Carries the stator, the rear bearings and the driver board inside an oil-filled motor, up to 85 °C. Datum: the end cover's front face, z toward the propeller.
- End cover: bore 40, three M2.5 threads on a 45 circle, a 2 mm dowel 60° from one of them. Shell bore round it: 52.4; its M52 x 1 thread, 50.9 inside, passes over the flange and ends at z 1.
- Stator: bore 20 with a flat 9.44 from the axis, from z 7 to 42; 2 N m peak. It sheds most of the motor's heat.
- Radial steel bearing 8 x 16 x 5 from z 2; 71 N.
- Thrust bearing 8 x 16 x 5 from z 41; 370 N rearward.
- Shaft: 7.99. It must stay straight against the magnets' pull before its front bearing is fitted.
- Board: 39 across, at z -4.7, three M2 screws on a 32 circle.
- Six 1.5 mm motor leads pass to the board, more than 15 mm off the axis; oil must pass too.
- 400 a year.

Heat decides the material: 6061 carries it from the stator to the cover about ten times better than stainless. It is turned, then milled for posts, holes and flat.

The flange is 50 across and 3 thick, with a 39.97 pilot. A 19.96 tube holds the stator, whose flat stops it turning if the bond weakens.

Aluminium has a price at the radial bearing. Over 65 K the seat grows about 0.012 mm more than the steel ring, which uses up the 0.01 mm press. So there is a groove behind the bearing for a circlip.

The thrust washer sits in a 16.25 recess at the tube's end, and 370 N runs straight down the tube to the cover. Behind it the bore narrows to 8.3 for 15 mm. The shaft doesn't touch it in service, but during assembly it keeps the magnets off the stator.

An 11 mm wide slot passes the leads, and two 5 mm holes the oil.

CAD program (CadQuery, mm):

```python
"""Bearing support."""

import cadquery as cq

EDGE = 0.3
LEAD = 0.5  # lead-ins
FLANGE_D, FLANGE_T, PILOT_D, PILOT_L = 50, 3, 39.97, 1.5
FLANGE_SCREWS = 3
FLANGE_PCD = 45
DOWEL_ANGLE = 60
DOWEL_HOLE = 2.2
POSTS = 3
POST_PCD = 32
POST_D = 5
POST_H = 3.2
STATOR_SEAT, STATOR_SEAT_D, TUBE_D, TUBE_END, TUBE_FLAT = 7, 23, 19.96, 42.5, 9.4
BEARING_SEAT, BEARING_PRESS, SHOULDER_BORE, THRUST_SEAT = 2, 0.01, 13.5, 41
CLIP_GROOVE_D, CLIP_GROOVE_W = 16.8, 1.1  # to DIN 472; a circlip keeps the rear bearing in when the warm aluminium lets go of it
GUIDE_D, GUIDE_L = 8.3, 15  # runs clear of the shaft, and keeps the magnets off the stator until the shell is on
LEAD_SLOT_X, LEAD_SLOT_W, OIL_HOLE_D, OIL_HOLE_PCD = -15.5, 11, 5, 31
JOURNAL_BORE = 8
REAR_BEARING = (JOURNAL_BORE, 16, 5)
AHEAD_BEARING = (JOURNAL_BORE, 16, 5)
THRUST_PLAY = 0.25
CAP_SCREW = {2: (3.8, 2, 1.5, 2.2, 1.6), 2.5: (4.5, 2.5, 2, 2.9, 2.05), 3: (5.5, 3, 2.5, 3.4, 2.5), 4: (7, 4, 3, 4.5, 3.3)}

seat_d, shoulder, room = REAR_BEARING[1] - BEARING_PRESS, BEARING_SEAT + REAR_BEARING[2], AHEAD_BEARING[1] + THRUST_PLAY
groove = BEARING_SEAT - CLIP_GROOVE_W

support = (
    cq.Workplane("XZ")
    # pilot and flange
    .moveTo(seat_d / 2 + LEAD, -PILOT_L)
    .lineTo(PILOT_D / 2 - EDGE, -PILOT_L)
    .lineTo(PILOT_D / 2, -PILOT_L + EDGE)
    .lineTo(PILOT_D / 2, 0)
    .lineTo(FLANGE_D / 2 - EDGE, 0)
    .lineTo(FLANGE_D / 2, EDGE)
    .lineTo(FLANGE_D / 2, FLANGE_T - EDGE)
    .lineTo(FLANGE_D / 2 - EDGE, FLANGE_T)
    # stator seat and tube
    .lineTo(STATOR_SEAT_D / 2 + 1, FLANGE_T)
    .tangentArcPoint((STATOR_SEAT_D / 2, FLANGE_T + 1), relative=False)
    .lineTo(STATOR_SEAT_D / 2, STATOR_SEAT)
    .lineTo(TUBE_D / 2, STATOR_SEAT)
    .lineTo(TUBE_D / 2, TUBE_END - LEAD)
    .lineTo(TUBE_D / 2 - LEAD, TUBE_END)
    # thrust seat and guide
    .lineTo(room / 2 + EDGE, TUBE_END)
    .lineTo(room / 2, TUBE_END - EDGE)
    .lineTo(room / 2, THRUST_SEAT)
    .lineTo(GUIDE_D / 2 + EDGE, THRUST_SEAT)
    .lineTo(GUIDE_D / 2, THRUST_SEAT - EDGE)
    .lineTo(GUIDE_D / 2, THRUST_SEAT - GUIDE_L)
    .lineTo(SHOULDER_BORE / 2, THRUST_SEAT - GUIDE_L)
    # rear bearing seat and circlip groove
    .lineTo(SHOULDER_BORE / 2, shoulder)
    .lineTo(seat_d / 2, shoulder)
    .lineTo(seat_d / 2, BEARING_SEAT)
    .lineTo(CLIP_GROOVE_D / 2, BEARING_SEAT)
    .lineTo(CLIP_GROOVE_D / 2, groove)
    .lineTo(seat_d / 2, groove)
    .lineTo(seat_d / 2, -PILOT_L + LEAD)
    .close()
    .revolve(360, (0, 0, 0), (0, 1, 0))
)

posts = (
    cq.Workplane("XY", origin=(0, 0, -PILOT_L))
    .polarArray(POST_PCD / 2, 0, 360, POSTS)
    .circle(POST_D / 2)
    .extrude(-POST_H)
)
support = support.union(posts)

support = (
    support.copyWorkplane(cq.Workplane("XY", origin=(0, 0, FLANGE_T)))
    .polarArray(POST_PCD / 2, 0, 360, POSTS)
    .hole(2)  # M2
    .polarArray(FLANGE_PCD / 2, 0, 360, FLANGE_SCREWS)
    .hole(CAP_SCREW[2.5][3])
    .polarArray(FLANGE_PCD / 2, DOWEL_ANGLE, 360, 1)
    .hole(DOWEL_HOLE)
    .polarArray(OIL_HOLE_PCD / 2, -60, 120, 2)
    .hole(OIL_HOLE_D)
)

# way for the motor leads
lead_slot = (
    cq.Workplane("XY", origin=(LEAD_SLOT_X - 20 / 2, 0, 0))
    .box(20, LEAD_SLOT_W, 2 * FLANGE_T)
    .edges("|Z")
    .fillet(2.5)
)

# the flat clocks the stator
flat = cq.Workplane("XY", origin=(TUBE_FLAT, 0, STATOR_SEAT)).box(3, TUBE_D, TUBE_END, centered=(False, True, False))

result = support.cut(lead_slot).cut(flat)
```
